The front end of a vehicle's side skirt hangs free beside a caster. Design the piece that holds it to the frame beam above and stiffens it almost to its lower edge.

Origin: the axis of an M5 screw that comes down through the beam, at the beam's underside; x outwards, y rearwards, z up. The screw needs a clinch nut in a 6.4 mm hole.
- Skirt: aluminium sheet, inner face at x 25, lower edge at z -139. The piece is welded to it.
- Another bracket lies ahead of y -11.
- The caster's mounting plate fills everything inboard of x -17. It rests at z -38 and rises to about z -24 on bumps.

The load is knocks from feet at the skirt's lower edge. 300 a year, indoors.

A knock at the bottom tries to turn the skirt inwards about the screw. I resist that with a wide foot under the beam, which reaches 33 mm inboard of the screw. The lower end is 128 mm down, so the screw feels about four times the knock. Without the inboard reach it would feel far more.

The foot and an upright web are one piece of 3 mm 5052, laser-cut and bent once. The aluminium welds to the skirt along the web's outer edge.

The caster shapes the web. Over its plate only a shallow arm remains, down to z -14, which leaves 10 mm at full rise. Outboard of the plate the web starts 35 mm wide and tapers to 10 mm at z -128, 11 mm above the skirt's edge. The foot ends at y -10, just clear of the bracket ahead.

The model, in FreeCAD:

```python
"""Left skirt stay. Hangs a side skirt's front end under the beam, and backs it down to 11 mm above its lower edge."""

import math
import FreeCAD as App
import Part
from FreeCAD import Vector

DOWN = Vector(0, 0, -1)
CLINCH_HOLE = 6.4  # for a clinch nut M5

LUG_HOLE = 25
STAY_T, STAY_R, STAY_FOOT, STAY_REACH, STAY_ARM, STAY_KNEE, STAY_TOE, STAY_DROP = 3, 7, 20, 58, 14, 35, 10, 128


def stay_section(x):
    """The section of the folded strip, on the plane at x."""
    bend = Vector(x, STAY_FOOT / 2, -STAY_R)
    diagonal = Vector(0, math.sqrt(0.5), math.sqrt(0.5))
    inner_r = STAY_R - STAY_T

    outer_side = bend + Vector(0, STAY_R, 0)
    outer_top = bend + Vector(0, 0, STAY_R)
    inner_side = bend + Vector(0, inner_r, 0)
    inner_top = bend + Vector(0, 0, inner_r)
    outer_toe = Vector(x, outer_side.y, -STAY_DROP)
    inner_toe = Vector(x, inner_side.y, -STAY_DROP)
    outer_end = Vector(x, -STAY_FOOT / 2, 0)
    inner_end = Vector(x, -STAY_FOOT / 2, -STAY_T)

    edges = [
        Part.LineSegment(outer_toe, outer_side).toShape(),
        Part.Arc(outer_side, bend + diagonal * STAY_R, outer_top).toShape(),
        Part.LineSegment(outer_top, outer_end).toShape(),
        Part.LineSegment(outer_end, inner_end).toShape(),
        Part.LineSegment(inner_end, inner_top).toShape(),
        Part.Arc(inner_top, bend + diagonal * inner_r, inner_side).toShape(),
        Part.LineSegment(inner_side, inner_toe).toShape(),
        Part.LineSegment(inner_toe, outer_toe).toShape(),
    ]
    return Part.Face(Part.Wire(edges))


def stay_outline(top):
    """The left stay seen from the front; its arm passes over the caster's pad."""
    tip, knee, toe = (LUG_HOLE - reach for reach in (STAY_REACH, STAY_KNEE, STAY_TOE))
    corners = [(LUG_HOLE, top), (tip, top), (tip, -STAY_ARM), (knee, -STAY_ARM), (toe, -STAY_DROP), (LUG_HOLE, -STAY_DROP)]
    points = [Vector(x, -STAY_FOOT, z) for x, z in corners]
    prism = Part.Face(Part.makePolygon(points + points[:1])).extrude(Vector(0, 2 * STAY_FOOT, 0))
    bends = [e for e in prism.Edges
             if e.BoundBox.YLength > 1 and knee - 0.01 < e.CenterOfMass.x < toe + 0.01]
    return prism.makeFillet(6, bends)


stay = stay_section(LUG_HOLE - STAY_REACH).extrude(Vector(STAY_REACH, 0, 0))
stay = stay.common(stay_outline(STAY_T))
stay = stay.cut(Part.makeCylinder(CLINCH_HOLE / 2, STAY_T, Vector(0, 0, 0), DOWN))

result = stay.removeSplitter()
Part.show(result)
```
